Please draw the head that joins a 25 mL glass syringe barrel to a Luer lock above it. Heights are from the upper end of the glass.

The glass is 27.1 across and has a bead whose top is at -7. On its end lies a plastic plug with a flange 26.8 across and 0.45 thick. A 24 x 1 O-ring on the flange must be squeezed to 0.75. The plug's neck, 6.8 across, rises to 5, and its Luer cone follows. The fixed adapter comes down from above with two lugs to ISO 80369-7: 7.8 over a 6.7 barrel, 3 wide, undersides at 7. Its shoulder is at 11.3.

The drive may pull the barrel down with 150 N, or 300 N at stall. The user turns the syringe on and off by hand. A panel stands 15 mm behind the axis. The liquid stays in the plug, but splashes occur. 1,000 a year.

The head is a cap and a threaded collar on one axis, so it is turned in one piece from stainless 303, which stands splashes.

The cap's bore is 27.2, leaving 0.05 all round for cement over 7 mm of glass. At 300 N the cement sees 300 / (π × 27.1 × 7) = 0.5 MPa. The bore's floor lies at 1.2, which is the plug's flange plus the squeezed ring. The outside is 29, which clears the panel by 0.5 and gives the hand something to turn.

The neck is 10 across with a 7 mm bore that guides the plug. Two grooves of 5 mm lead, 8 across at the root and 1.7 wide, form the lock. The lugs overlap the thread by 0.4, so at stall full contact would give 300 / (2 × 3 × 0.4) = 125 MPa. The thread slopes, so each lug bears on one corner first, and the stress there is higher until it has bedded in. A 1 mm radius blends neck and cap, and the neck stops 0.8 below the adapter's shoulder, so the cones meet first.

CAD program (CadQuery, mm):

```python
"""Diluent head. z points up, and the upper end of the glass lies at z = 199."""

import cadquery as cq

RING_GAP = 0.75
BIG_OD = 27.1
BIG_FOOT = 114
BIG_L = 85
CAP_D, CAP_Z, CAP_H, NECK_D, NECK_TOP, NECK_BLEND = 29, 192, 10, 10, 209.5, 1
LUER_Z = 206
LOCK_CREST, LOCK_ROOT, LOCK_LEAD, LOCK_GROOVE = 7, 8, 5, 1.7  # ISO 80369-7 two-start collar; its flanks are square
PLUG_FLANGE = 0.45

BIG_TOP = BIG_FOOT + BIG_L
CAP_FLOOR = BIG_TOP + PLUG_FLANGE + RING_GAP
LOCK_Z0 = LUER_Z + 0.35


def lock_turn():
    """One turn of the groove in the Luer collar."""
    turn = cq.Wire.makeHelix(LOCK_LEAD, LOCK_LEAD, LOCK_ROOT / 2)
    depth = (LOCK_ROOT - LOCK_CREST) / 2 + 0.2
    return (
        cq.Workplane("XZ")
        .center((LOCK_ROOT - depth) / 2, 0)
        .rect(depth, LOCK_GROOVE)
        .sweep(turn, isFrenet=True)
    )


groove = lock_turn().val()
grooves = cq.Workplane().newObject(
    [
        groove.moved(cq.Location((0, 0, LOCK_Z0 + LOCK_LEAD * (k / 2 + 1 / 12)), (0, 0, 1), 30))
        for k in range(-4, 2)
    ]
)

head = (
    cq.Workplane("XZ")
    .moveTo(CAP_D / 2 - 0.3, CAP_Z)
    .lineTo(CAP_D / 2, CAP_Z + 0.3)
    .lineTo(CAP_D / 2, CAP_Z + CAP_H - 1)
    .tangentArcPoint((CAP_D / 2 - 1, CAP_Z + CAP_H), relative=False)
    .lineTo(NECK_D / 2 + NECK_BLEND, CAP_Z + CAP_H)
    .tangentArcPoint((NECK_D / 2, CAP_Z + CAP_H + NECK_BLEND), relative=False)
    .lineTo(NECK_D / 2, NECK_TOP - 0.3)
    .lineTo(NECK_D / 2 - 0.3, NECK_TOP)
    .lineTo(LOCK_CREST / 2, NECK_TOP)
    .lineTo(LOCK_CREST / 2, CAP_FLOOR)
    .lineTo((BIG_OD + 0.1) / 2, CAP_FLOOR)
    .lineTo((BIG_OD + 0.1) / 2, CAP_Z)
    .close()
    .revolve(360, (0, 0, 0), (0, 1, 0))
    .cut(grooves, clean=False)
)

result = head
```
